Please design the bar that pulls a BT50 tool arbor into the hollow spindle of a gear hobbing machine. The fitter tightens it by hand from the rear at each arbor change.

All depths count from the spindle's rear end face, which is flat and 86 mm across. The bore is 26 mm down to 763 mm, then opens to 40 mm. The arbor's end sits at 813 mm and has an M24 × 3 thread, 48 mm deep in a hole 62 mm deep.

The bar must hold 40 kN, twice the largest cutting force that could act along the spindle. It turns with the spindle at up to 450 rpm, and hands and cutting oil get at it. One per machine, 12 a year.

A long bolt does this job: a 24 mm rod with its head in one piece, so there is no second joint to work loose. It has 1 mm of room all round in the 26 mm bore.

The rod reaches 851 mm below the head and so enters the arbor by 38 mm, about 1.6 diameters, with 10 mm of thread to spare. Its own thread is 60 mm long, so 22 mm stays outside the arbor and the bar can't run out of thread before the taper seats.

At 40 kN the M24 thread's 353 mm² carries 113 MPa, easy for quenched and tempered 42CrMo4. The 48 mm head bears on the spindle's end with 31 MPa. Two flats, 36 mm apart and 25 mm long, take an open spanner and keep the head balanced.

At this number I turn it between centres from bar, mill the flats and blacken it against rust.

CAD program (OpenSCAD, mm):

```openscad
// Drawbar, upright with its head at the top. The spindle's rear end face is at z = SPINDLE_END; the brief's depths count down from there.

$fn = 96;

LEAD_IN = 1;
GAUGE_Y = 180;
TAPER_LONG = 101.8;
SPINDLE_END = 1095;
DRAWBAR_THREAD = [GAUGE_Y + TAPER_LONG - 38, GAUGE_Y + TAPER_LONG + 22];
DRAWBAR_FLATS = 36;
DRAWBAR_D = 24;
HEAD_D = 48;
HEAD_END = SPINDLE_END + 35;
eps = 0.01;

// The outside of the shaft and its head, with a lead-in at both ends.
module turned_drawbar() {
    start = DRAWBAR_THREAD[0];
    rotate_extrude()
        polygon([
            [0, start],
            [DRAWBAR_D / 2 - LEAD_IN, start],
            [DRAWBAR_D / 2, start + LEAD_IN],
            [DRAWBAR_D / 2, SPINDLE_END],
            [HEAD_D / 2, SPINDLE_END],
            [HEAD_D / 2, HEAD_END - LEAD_IN],
            [HEAD_D / 2 - LEAD_IN, HEAD_END],
            [0, HEAD_END]
        ]);
}

module drawbar() {
    difference() {
        turned_drawbar();
        for (side = [0, 1])
            mirror([side, 0, 0])
                translate([DRAWBAR_FLATS / 2, -30, SPINDLE_END + 10])
                    cube([30 - DRAWBAR_FLATS / 2, 60, 25 + eps]);
    }
}

drawbar();
```
